This is the middle of three telescoping mast members, 200 a year. Heights are from its foot; room is 1.9 m. Ball blocks 44 mm wide, with M5 holes on 32 x 50 mm, sit 75 mm each side of centre: on face A at 87 and 554 mm, and on face B, 12 mm in front, at 1,207, 1,492 and 1,777. The fixed member's web is 35 mm behind A, the outer member's 30 mm before B. Rope runs in both gaps, 30 mm off centre. Behind A, a 66 mm sheave, 15 mm thick as mounted, sits at 78 mm on an M8 screw; a 6 mm pin, pressed in on centre at 40.5 mm, keeps a slack rope in its groove. A head bracket stands on the top with its foot inside, against the front wall, and takes two M6 screws from behind, 18 mm right of centre, 12 and 32 mm below the top. In front, a lifting stop takes two, 12 mm right, at 1,373 and 1,433. On A, four padded strikers, in line with the blocks at 34 and 607 mm, take two M5 screws each, 32 mm apart. With this member right down and the outer one not yet on, the fixed member's lower buffer screws and their 16 mm washers go in through this member, 75 mm each side of centre at 13 mm. A 100 N push, 2.19 m above the upper A blocks, bends it. We can't mill this length.

Stiffness decides the section, and the die must form every long surface because none can be milled. So this is a 6063-T6 extrusion, sawn to 1,848 mm and drilled in a jig.

A closed box, 104 x 43 mm, resists twist and leaves 17 mm on each side for rope and sheave. Four ribs, 14 mm wide, run on 15 mm into those gaps beside the rope and stop 2 mm short of the neighbours. They lie farthest from the middle and give over half of the bending stiffness. At 219 N m the stress is only about 7 MPa.

Wings 12 mm thick carry the blocks. A shallow relief along each wing lets a block sit on two lands under its bolts. The box's walls are 5 mm, and 10 mm where threads go in. Holes in the back wall let a key reach the bracket's screws.

CAD program (FreeCAD, mm):

```python
"""Middle mast."""

import FreeCAD as App
import Part
from FreeCAD import Vector

WALL = Vector(0, 1, 0)
SIDES = (-1, 1)
PRESS = 0.02  # the rope keeper's hole is this much under its pin
CLEAR = {3: 3.4, 4: 4.5, 5: 5.5, 6: 6.6, 8: 9, 10: 11, 12: 13, 16: 16.5, 25: 25.5}
MAST_Y = 534
MAST_Z = 70
MAST_L = 1850
BASE_T = 15
WEB_T = 12
MAST_TOP = MAST_Z + MAST_L
RAIL_X = 75
RAIL_Z = 95
RAIL_L = 1800
BLOCK_W = 44
BLOCK_L = 92
GUIDE_H = 30
BLOCK_BOLTS = (32, 50)
BASE_FACE = MAST_Y + BASE_T
BASE_WEB = 10
MIDDLE_Y, MIDDLE_Z = BASE_FACE + GUIDE_H, MAST_Z + 2
OUTER_Y = MIDDLE_Y + WEB_T + GUIDE_H
ROPE_ROOM, RUNNING_GAP = 17, 2  # between the members
MIDDLE_BOX = (MAST_Y + BASE_WEB + ROPE_ROOM, OUTER_Y - ROPE_ROOM)
MIDDLE_X, MIDDLE_WALL, MIDDLE_THIN, MIDDLE_PADS, RIB_X, RIB_H = 52, 10, 5, (12, 5, 31), 38, ROPE_ROOM - RUNNING_GAP  # its walls are thick where screws go in
WING_X, WING_WAIST, WING_RELIEF, BUFFER_ACCESS = RAIL_X + BLOCK_W / 2, 9, 3, 17
MIDDLE_RISE = 1205
OUTER_RISE = 1120
STRIKER_GAP = 1
STRIKER_T = 12
STRIKER_PAD = 5
STRIKE = BLOCK_L / 2 + STRIKER_GAP + STRIKER_T + STRIKER_PAD  # from a block's middle to the face of its striker's pad
LOW_BLOCKS = (RAIL_Z + STRIKE, RAIL_Z + RAIL_L - MIDDLE_RISE - STRIKE)
HIGH_BLOCKS = [RAIL_Z + OUTER_RISE + STRIKE + i * (RAIL_L - OUTER_RISE - STRIKE - BLOCK_L / 2) / 2 for i in range(3)]
BUFFER_L = 20
DOG_L = 100
DOG_X = 12
DOG_SCREWS = (-30, 30)
OUTER_DOG_Z = 250
MIDDLE_DOG_Z = OUTER_DOG_Z + DOG_L + STRIKER_PAD + OUTER_RISE
ROPE_D = 3
SHEAVE_R = 30
SHEAVE_D = 66
FOOT_SHEAVE_Z = 150
KEEPER_D = 6
KEEPER_Z = FOOT_SHEAVE_Z - (SHEAVE_D + ROPE_D + KEEPER_D) / 2
HEAD_SCREW_X = -12
HEAD_SCREWS = (12, 32)
HEAD_ACCESS = 11


def grid(a, b):
    return [(s * a / 2, t * b / 2) for s in SIDES for t in SIDES]


def outline(corners):
    """A polygon."""
    points = [Vector(x, y, 0) for x, y in corners]
    return Part.Face(Part.makePolygon(points + points[:1]))


def along_z(face, length):
    return face.extrude(Vector(0, 0, length))


HEAD_HOLES = [MAST_L - z for z in HEAD_SCREWS]


def mirrored(half):
    return half + [(-x, y) for x, y in half[::-1]]


MIDDLE_BACK, MIDDLE_FRONT = (y - MIDDLE_Y for y in MIDDLE_BOX)
STRIKER_SCREW = BLOCK_L / 2 + STRIKER_GAP + STRIKER_T / 2


def middle_section():
    """Outline and hollow: a box whose sides run on as ribs beside the rope, with a wing for the blocks on each side"""
    back, front, x, (foot, a, b) = MIDDLE_BACK, MIDDLE_FRONT, MIDDLE_X - MIDDLE_THIN, MIDDLE_PADS
    near, far = RAIL_X - WING_WAIST, RAIL_X + WING_WAIST
    wing = [(MIDDLE_X, 0), (near, 0), (near, WING_RELIEF), (far, WING_RELIEF), (far, 0), (WING_X, 0)]
    return (mirrored([(RIB_X, back), (RIB_X, back - RIB_H), (MIDDLE_X, back - RIB_H), *wing, *[(u, WEB_T - v) for u, v in wing[::-1]], (MIDDLE_X, front + RIB_H), (RIB_X, front + RIB_H), (RIB_X, front)]),
            [(foot, back + MIDDLE_WALL), (foot, back + MIDDLE_THIN), (x, back + MIDDLE_THIN), (x, front - MIDDLE_THIN), (b, front - MIDDLE_THIN), (b, front - MIDDLE_WALL),
             (a, front - MIDDLE_WALL), (a, front - MIDDLE_THIN), (-x, front - MIDDLE_THIN), (-x, back + MIDDLE_THIN), (-foot, back + MIDDLE_THIN), (-foot, back + MIDDLE_WALL)])


def block_bolts(heights):
    return [(s * RAIL_X + a, z + b) for s in SIDES for z in heights for a, b in grid(*BLOCK_BOLTS)]


def through(y, deep, d, spots):
    return [Part.makeCylinder(d / 2, deep, Vector(x, y, z - MIDDLE_Z), WALL) for x, z in spots]


section, hollow = middle_section()
strikers = (LOW_BLOCKS[0] - STRIKER_SCREW, LOW_BLOCKS[1] + STRIKER_SCREW)
head = [(HEAD_SCREW_X + SHEAVE_R, MAST_Z + z) for z in HEAD_HOLES]

part = along_z(outline(section), MAST_TOP - MIDDLE_Z)
part = part.cut(along_z(outline(hollow), MAST_TOP - MIDDLE_Z))

holes = through(0, WEB_T, BUFFER_ACCESS, [(s * RAIL_X, RAIL_Z - BUFFER_L / 2) for s in SIDES])
holes += through(0, WEB_T, CLEAR[5], block_bolts([*LOW_BLOCKS, *HIGH_BLOCKS]) + [(s * RAIL_X + t * BLOCK_BOLTS[0] / 2, z) for s in SIDES for t in SIDES for z in strikers])
holes += through(MIDDLE_BACK, MIDDLE_WALL, 8, [(0, FOOT_SHEAVE_Z)])
holes += through(MIDDLE_BACK, MIDDLE_WALL, KEEPER_D - PRESS, [(0, KEEPER_Z)])
holes += through(MIDDLE_BACK, MIDDLE_WALL, HEAD_ACCESS, head)
holes += through(MIDDLE_FRONT - MIDDLE_WALL, MIDDLE_WALL, 6, head + [(DOG_X, MIDDLE_DOG_Z + z) for z in DOG_SCREWS])

result = part.cut(holes)
Part.show(result)
```
